- What it does: lets people look into a welding machine through a small hinged side window, and stops stray sparks.
- It sits in an aluminium frame with a groove all round. The groove is 4.4 mm wide and 7 mm deep. Groove floors lie 193 mm apart across and 468 mm apart in height.
- The frame is screwed together round it, so no edge has to be sprung in.
- It must stay held on all four sides when it rests on the lower groove, and must not jam when the room warms by 30 degrees.
- Load: its own weight and cleaning by hand.
- Yearly need: 400.

The frame carries the load, so the pane needs only to be clear, stiff enough to wipe and cheap to cut. Extruded acrylic sheet of 4 mm is at most 4.2 mm thick and fits the 4.4 mm groove; cast sheet can reach 4.8 mm, so the order must say extruded. Acrylic resists scratches better than polycarbonate, and leaves the laser with a smooth edge.

The pane is a plain rectangle of 191 x 466 mm, 1 mm short of the groove's floor on every side. When it drops onto the lower groove, the gap at the top becomes 2 mm, and 5 mm of the edge is still held.

Warming by 30 degrees lengthens acrylic by 466 x 0.00007 x 30 = 1.0 mm and the frame by 0.3 mm. The difference of 0.7 mm fits in the 2 mm, so the pane can't jam. It needs no holes and weighs 0.42 kg.

The model, in CadQuery:

```python
"""Short pane."""

import cadquery as cq

PROFILE = 40
HOOD_TOP, POST_YS, UPRIGHT_Y = 1660, (120, 930), 625
MID_RAIL_Z = 1080
TOP_RAIL_Z = HOOD_TOP - PROFILE / 2
REAR_GAP = (UPRIGHT_Y + PROFILE, POST_YS[1] - PROFILE / 2)
SASH_W = 30
SASH_GROOVE = 7
SASH_GAP = 3
SHORT_SASH_Z = (MID_RAIL_Z + PROFILE / 2, TOP_RAIL_Z - PROFILE / 2)
PANE = 4
PANE_PLAY = 1


def span(pair):
    return pair[1] - pair[0]


def sash_pane_size(gap, opening):
    return [span(v) - 2 * (SASH_GAP + SASH_W - SASH_GROOVE + PANE_PLAY) for v in (gap, opening)]


result = cq.Workplane("XY").box(*sash_pane_size(REAR_GAP, SHORT_SASH_Z), PANE)
```
